The handle of a basin tap: lifting it sets the flow, swinging it the temperature. Datum: the pivot; x backwards, z along the valve's stem; mm.

- Stem: 9 × 9, top at z 21, with a 0.6 deep notch in front at z 15 for an M5 × 8 grub screw.
- Travel: 25° up, 45° to each side.
- Under it: a dome of radius 18 about the pivot, cut off at z 9 with a 29 mouth; round its foot a rim of radius 20.5, top at z 0.1; the tap's flat top at z −1.
- A snap cap, 9 across, hides the screw. It needs a 6 mm hole 5.25 long with open room behind.
- Wall 41 behind the pivot; shelf 91 above it.
- 100 N at the end, in any direction. Wet hands, household cleaners.
- Seen beside chrome; 20,000 a year.

A smooth handle with a hollow underside and a square socket suits zinc pressure die casting. Only the screw's and cap's holes are drilled, and the screw's is tapped; then it is polished and chromed.

The hub is about 41 mm wide. Its inner walls stand at least 18.9 mm from the pivot, so they miss the dome by at least 0.9 mm at any lift. The underside rises at about 23° towards the back and stays above the tap's top at full lift.

The socket narrows from 9.35 mm at its mouth to 9.13 mm, which gives draft and leaves little play at the stem's top. The grub screw passes through a lug on the socket's boss. A flat pad inside the front wall sets the cap's hole to 5.25 mm.

The blade reaches 82 mm forward and sweeps up to leave room for fingers. It is 4 mm thick: 100 N at the end bends its root to about 5,500 / 110 = 50 MPa.

The part in CadQuery (millimetres):

```python
"""Lever."""

from math import radians, sqrt, tan
import cadquery as cq

STEM = 9
STEM_TOP = 21
LEVER_W, HUB_FRONT, HUB_BACK, HUB_BULGE, HUB_BOTTOM, HUB_TOP = 41.5, -21.5, 25, 2, 2, 31
HEEL_X, HEEL_Z, HEEL_R = 1.5, 12, 30
TIP, BLADE_T, BLADE_START, BLADE_R, BLADE_ROOT_R = -82, 4, -27.5, 140, 5
LEVER_CORNER, LEVER_EDGE, LEVER_DRAFT = 5, 0.6, 0.7
HOLLOW, HOLLOW_R, ROOF, HOLLOW_DRAFT = 37.8, 4, 2.5, 1.2
SOCKET, SOCKET_Z, SOCKET_BOSS, SOCKET_BOSS_R = 9.35, 10.5, 15.4, 4.5  # for the 9 x 9 stem, at the mouth
SCREW_LUG_W, SCREW_LUG_X, PAD_W, PAD_X = 10, -12.5, 8, -16.5
SCREW_D = 5
CAP_HOLE = 6
SCREW_Z = 15


def is_sharp(part, edge):
    middle = edge.positionAt(0.5)
    one, other = [face.normalAt(middle) for face in part.Faces() if any(edge.isSame(e) for e in face.Edges())]
    return one.getAngle(other) > radians(10)


def blade_curve(x, below):
    """The point at x on the blade's arc, which leaves the hub level and sweeps up past the tip; so far below the lever's top."""
    return (x, HUB_TOP + BLADE_R - sqrt((BLADE_R + below) ** 2 - (x - BLADE_START) ** 2))


def rounded_rect(width, height, radius, x=0):
    return cq.Sketch().push([(x, 0)]).rect(width, height).reset().vertices().fillet(radius).reset()


def level(z):
    return cq.Workplane("XY", origin=(0, 0, z))


def lever_casting():
    slope = (HEEL_Z - HUB_BOTTOM) / (HUB_BACK - HEEL_X)  # the heel clears the body when the lever is up
    lean = (HUB_TOP - BLADE_T - HUB_BOTTOM) * tan(radians(LEVER_DRAFT))
    end = TIP - 25
    middle = (BLADE_START + end) / 2
    side = (
        cq.Workplane("XZ", origin=(0, LEVER_W, 0))
        .moveTo(HUB_FRONT, HUB_BOTTOM)
        .lineTo(HEEL_X, HUB_BOTTOM)
        .lineTo(HUB_BACK + 2, HEEL_Z + 2 * slope)
        .lineTo(HUB_BACK + 2, HUB_TOP)
        .lineTo(BLADE_START, HUB_TOP)
        .threePointArc(blade_curve(middle, 0), blade_curve(end, 0))
        .lineTo(*blade_curve(end, BLADE_T))
        .threePointArc(blade_curve(middle, BLADE_T), (BLADE_START, HUB_TOP - BLADE_T))
        .lineTo(HUB_FRONT - lean, HUB_TOP - BLADE_T)
        .close()
        .extrude(2 * LEVER_W)
    )
    side = (
        side.edges("|Y")
        .edges(cq.selectors.NearestToPointSelector((HUB_FRONT, 0, HUB_TOP - BLADE_T)))
        .fillet(BLADE_ROOT_R)
    )
    side = (
        side.edges("|Y")
        .edges(cq.selectors.NearestToPointSelector((HEEL_X, 0, HUB_BOTTOM)))
        .fillet(HEEL_R)
    )

    half, corner = LEVER_W / 2, HUB_BACK - HUB_BULGE
    plan = (
        cq.Sketch()
        .segment((corner, half), (TIP, half))
        .segment((TIP, half), (TIP, -half))
        .segment((TIP, -half), (corner, -half))
        .arc((corner, -half), (HUB_BACK, 0), (corner, half))
        .assemble()
        .vertices()
        .fillet(LEVER_CORNER)
        .reset()
    )
    # the tip's face follows the die's pull
    blank = level(HUB_TOP + 12).placeSketch(plan).extrude(-(HUB_TOP + 12), taper=LEVER_DRAFT)
    lever = blank.intersect(side)
    shape = lever.val()
    lever = lever.edges().filter(lambda edge: is_sharp(shape, edge)).fillet(LEVER_EDGE)

    # hollow over the cover
    hollow = rounded_rect(HOLLOW + HUB_BULGE, HOLLOW, HOLLOW_R, HUB_BULGE / 2)
    lever = lever.cut(level(0).placeSketch(hollow).extrude(SOCKET_Z, taper=HOLLOW_DRAFT))

    # above the cover, with a pad on which the cap's legs catch
    inset = SOCKET_Z * tan(radians(HOLLOW_DRAFT))
    pad = [(-HOLLOW / 2, PAD_W), (PAD_X, PAD_W / 2), (PAD_X, -PAD_W / 2), (-HOLLOW / 2, -PAD_W)]
    upper = (
        rounded_rect(HOLLOW + HUB_BULGE - 2 * inset, HOLLOW - 2 * inset, HOLLOW_R - inset, HUB_BULGE / 2)
        .polygon(pad + pad[:1], mode="s")
        .reset()
        .vertices(cq.selectors.BoxSelector((-HOLLOW / 2 - 1, -PAD_W - 1, -1), (PAD_X + 1, PAD_W + 1, 1)))
        .fillet(3)
        .reset()
    )
    roof_z = HUB_TOP - ROOF
    lever = lever.cut(level(SOCKET_Z).placeSketch(upper).extrude(roof_z - SOCKET_Z, taper=HOLLOW_DRAFT))

    # boss round the stem, with the grub screw's lug
    lug = (
        level(roof_z)
        .placeSketch(rounded_rect(-SCREW_LUG_X, SCREW_LUG_W, 1.5, SCREW_LUG_X / 2))
        .extrude(SOCKET_Z - roof_z, taper=HOLLOW_DRAFT)
    )
    boss = (
        level(roof_z)
        .placeSketch(rounded_rect(SOCKET_BOSS, SOCKET_BOSS, SOCKET_BOSS_R))
        .extrude(SOCKET_Z - roof_z, taper=HOLLOW_DRAFT)
        .union(lug)
        .faces("<Z")
        .edges()
        .fillet(1)
    )
    lever = lever.union(boss)
    lever = (
        lever.faces("|Z")
        .faces(cq.selectors.BoxSelector((-30, -30, roof_z - 0.1), (30, 30, roof_z + 0.1)))
        .edges()
        .fillet(1)
    )

    # the stem's socket, cored on above its ledge
    socket = level(SOCKET_Z).placeSketch(rounded_rect(SOCKET, SOCKET, 0.5)).extrude(STEM_TOP - SOCKET_Z, taper=0.6)
    core = (
        level(STEM_TOP)
        .circle(STEM / 2 - 0.2)
        .extrude(roof_z - STEM_TOP, taper=2)
        .faces(">Z")
        .edges()
        .fillet(1)
    )
    return lever.cut(socket).cut(core)


# M5 for the grub screw, behind the cap's hole
screw_hole = cq.Workplane("YZ", origin=(0, 0, SCREW_Z)).circle(SCREW_D / 2).extrude(HUB_FRONT)
cap_hole = cq.Workplane("YZ", origin=(SCREW_LUG_X - 2, 0, SCREW_Z)).circle(CAP_HOLE / 2).extrude(-10)

result = lever_casting().cut(screw_hole).cut(cap_hole)
```
